A camera that steers the tractor stands on a short mast at the nose, and this part carries the mast. Pointing matters more than strength: mast and head weigh 3 kg, centred about 200 mm up, and shake with 5 g.

Your supports are two upright round posts, 31.75 across, 252 apart, their tops level, each with an M10 thread. Measure from the point midway between them. The mast's foot is 48 by 74, with two M8 clearance holes 22 to the driver's right, 4 and 52 behind the posts' line. To the left of it two cable conduits must go down through grommets that fit 18 mm holes. The left post's bolt also clamps a sensor angle 44 wide.

When the hood opens, its nose sweeps up 76 behind the posts' line. 150 a year; rain and spray.

A flat plate across the posts is enough, laser-cut from mild steel and painted.

The shaking sets the thickness. 3 kg × 5 g × 0.2 m is about 30 Nm, which twists the plate between the posts, about 17 Nm toward the right post, which is nearer the mast, and 12 toward the left. At 97 × 7.94 mm the 17 Nm make about 9 MPa and about 0.1° of twist, little enough for a camera.

The plate is 300 long, so each 11 mm post hole has 24 mm from its centre to the plate's end, 18.5 of it metal. It reaches 26 ahead of the posts and 71 behind, which keeps it 5 mm clear of the opening hood.

The mast's two holes are tapped M8 in the plate, so nobody needs a spanner from below. The 18 mm grommet holes lie 56 and 92 to the left, 46 behind the posts' line, clear of the mast's foot. Corners have a 24 mm radius, since people brush past the nose.

The model, in build123d:

```python
"""Platform.

x runs to the driver's left, y to the rear, z up from the posts' tops; the point midway between the posts is at (0, -873.9, 0).
"""

import math
from build123d import *

T8 = 7.94
CLEAR = {3: 3.4, 4: 4.5, 5: 5.5, 6: 6.6, 8: 9, 10: 11, 12: 13.5, 16: 17.5, 20: 22}
TUBE_D = 44.45
BAR_TOP = (-912, 1003)
PLATFORM_X = 150
PLATFORM_Y = (-900, -803)
POST_X = 126
POST_D = 31.75
POST_Y = BAR_TOP[0] + (TUBE_D + POST_D) / 2
MAST_X = -22
MAST_Y = -846
SUB = Mode.SUBTRACT


def rounded(*corners):
    """A face through corners (x, y) or (x, y, radius)."""
    points, ends = [Vector(*c[:2]) for c in corners], []
    for k, corner in enumerate(corners):
        here, r = points[k], corner[2] if len(corner) > 2 else 0
        a, b = (points[k - 1] - here).normalized(), (points[(k + 1) % len(points)] - here).normalized()
        half = math.radians(a.get_angle(b)) / 2
        back = r / math.tan(half)
        ends.append((here + a * back, here + (a + b).normalized() * (r / math.sin(half) - r) if r else None, here + b * back))
    edges = [Edge.make_three_point_arc(*e) for e in ends if e[1] is not None]
    edges += [Edge.make_line(a[2], b[0]) for a, b in zip(ends, ends[1:] + ends[:1]) if (a[2] - b[0]).length > 1e-6]
    face = Face(Wire(edges))
    return face if face.normal_at().Z > 0 else -face


def holes(d, *spots):
    with Locations(*spots):
        Circle(d / 2, mode=SUB)


def flat(face, t, *drilled):
    """A cut plate: its outline, and holes as (diameter, spot, spot, ...)."""
    with BuildPart() as piece:
        with BuildSketch():
            add(face)
            for d, *spots in drilled:
                holes(d, *spots)
        extrude(amount=t)
    return piece.part


def oblong(x0, x1, y0, y1, r=2):
    return rounded((x0, y0, r), (x1, y0, r), (x1, y1, r), (x0, y1, r))


MAST_BOLTS, CABLE_DROPS = [(MAST_X, MAST_Y - 24), (MAST_X, MAST_Y + 24)], [(56, -828), (92, -828)]

result = flat(oblong(-PLATFORM_X, PLATFORM_X, *PLATFORM_Y, 24), T8, (CLEAR[10], (-POST_X, POST_Y), (POST_X, POST_Y)), (8, *MAST_BOLTS), (18, *CABLE_DROPS))
```
